This plate closes the top of a spraying drone's hub and ties its eight arm roots together; 20 are needed a year. Measured from the hub's centre, with y to the rear, it lies on sixteen blocks with M4 threads at radii 180 and 240 mm, at 22.5 degrees and every 45 degrees on; the blocks are 40 mm wide and end at 245 mm. Full thrust of 62 N at 700 mm pulls each outer block up with about 540 N, shared with a floor plate. Eight upright walls, 1.5 mm thick with their outer faces at 213 mm, each locate it by two 12 mm tabs at 28 mm either side of the middle. Two battery trays, 83 x 198 mm at x = ±82, rise through it, and a circuit board 76 mm wide, with plugs reaching y = ±94, must lift out between them. It also carries four M4 canopy posts, at radius 205 mm at 22.5, 202.5 and 292.5 degrees and 209 mm at 112.5, and a power switch on M3 screws at (±35, 165). A canopy seals round its rim, in spray.

The plate is flat and full of holes, so it is laser cut from 2 mm 6061-T6 and anodised. No tool is needed for 20 a year.

The outline follows what lies beneath. Eight straight sides stand 216 mm from the centre, 3 mm outside the walls. Between them, lobes narrow to 44 mm at 248 mm and cover the blocks with over 3 mm at each side and 3 mm at the end. The canopy gets an unbroken rim to seal on.

One opening serves both trays and the board. It is 249 x 201 mm round the trays, which leaves 1 mm at their sides and 1.5 mm at their ends. In the middle an 82 mm wide part runs on to 256 mm, so that the board's plugs have 34 mm to be drawn. The corners have 5 mm radii.

The tab slots are 0.3 mm larger than the tabs, so sixteen tabs can enter together. M4 holes are 4.5 mm. The switch's two holes are 4.2 mm, for pressed-in M3 nuts, since 2 mm of aluminium gives a poor thread.

The model, in FreeCAD:

```python
"""Top plate."""

import FreeCAD as App
import Part
from FreeCAD import Vector
from math import cos, radians, sin, tan

PLATE_T = 2
M4_CLEAR = 4.5
CLINCH_D = 4.2  # seat of an M3 self-clinching nut
ARMS, FIRST_ARM = 8, 247.5
ARM_STEP = 360 / ARMS
ROOT_STATIONS = (180, 240)
HUB_WALL_R, LOBE_R, LOBE_W, FLARE = 216, 248, 44, 40
WALL_T = 1.5
WALL_INSET = 3
TAB_W = 12
TAB_Y = 28
TAB_PLAY = 0.3
HATCH_W, HATCH_L = 82, 256  # the power board lifts out through it
POCKET_R = 205
KEY_ANGLE, KEY_SHIFT = 112.5, 4  # the rear post stands further out: turned any other way, the canopy rides up on two screw tips
PACK = (77, 193, 66)
PACK_X = 82
WELL_PLAY = 4
SWITCH_Y = 165
SWITCH_SCREW_X = 35
ARM_ANGLES = [FIRST_ARM - ARM_STEP * k for k in range(ARMS)]
POCKET_ANGLES = ARM_ANGLES[1::2]


def turned(x, y, angle):
    """The point x, y turned about the origin."""
    a = radians(angle)
    return x * cos(a) - y * sin(a), x * sin(a) + y * cos(a)


LOBE_CORNER = turned(LOBE_R, -LOBE_W / 2, ARM_STEP / 2)
WALL_HALF = LOBE_CORNER[1] - (LOBE_CORNER[0] - HUB_WALL_R) / tan(radians(FLARE))
DECK_SCREWS = [turned(r, 0, a) for a in ARM_ANGLES for r in ROOT_STATIONS]
CANOPY_SCREWS = [turned(POCKET_R + KEY_SHIFT * (a == KEY_ANGLE), 0, a) for a in POCKET_ANGLES]
SWITCH_NUTS = [(s * SWITCH_SCREW_X, SWITCH_Y) for s in (1, -1)]


def block(length, width, x=0, y=0):
    """A block as thick as the plate, centred on x, y."""
    return Part.makeBox(length, width, PLATE_T, Vector(x - length / 2, y - width / 2, 0))


def round_corners(shape, radius):
    """Fillet all the upright edges."""
    return shape.makeFillet(radius, [e for e in shape.Edges if e.BoundBox.ZLength > PLATE_T / 2])


def hub_outline():
    """Eight flat walls, with a lobe for each arm between them."""
    side = [(LOBE_CORNER[0], -LOBE_CORNER[1]), (HUB_WALL_R, -WALL_HALF), (HUB_WALL_R, WALL_HALF), LOBE_CORNER]
    points = [Vector(*turned(x, y, ARM_STEP * k), 0) for k in range(ARMS) for x, y in side]
    return Part.Face(Part.makePolygon(points + points[:1]))


def hub_blank():
    """What both hub plates share: the outline and the slots for the side walls."""
    blank = round_corners(hub_outline().extrude(Vector(0, 0, PLATE_T)), 3)
    slot_r = HUB_WALL_R - WALL_INSET - WALL_T / 2
    slots = [
        block(WALL_T + TAB_PLAY, TAB_W + TAB_PLAY, slot_r, y).rotated(Vector(0, 0, 0), Vector(0, 0, 1), ARM_STEP * k)
        for k in range(ARMS)
        for y in (-TAB_Y, TAB_Y)
    ]
    return blank.cut(slots)


well_x, well_y = PACK_X + PACK[0] / 2 + WELL_PLAY, PACK[1] / 2 + WELL_PLAY
wells = block(2 * well_x, 2 * well_y).fuse(block(HATCH_W, HATCH_L)).removeSplitter()
wells = round_corners(wells, 5)

holes = [Part.makeCylinder(M4_CLEAR / 2, PLATE_T, Vector(x, y, 0)) for x, y in CANOPY_SCREWS + DECK_SCREWS]
holes += [Part.makeCylinder(CLINCH_D / 2, PLATE_T, Vector(x, y, 0)) for x, y in SWITCH_NUTS]
plate = hub_blank().cut([wells] + holes)

result = plate
Part.show(result)
```
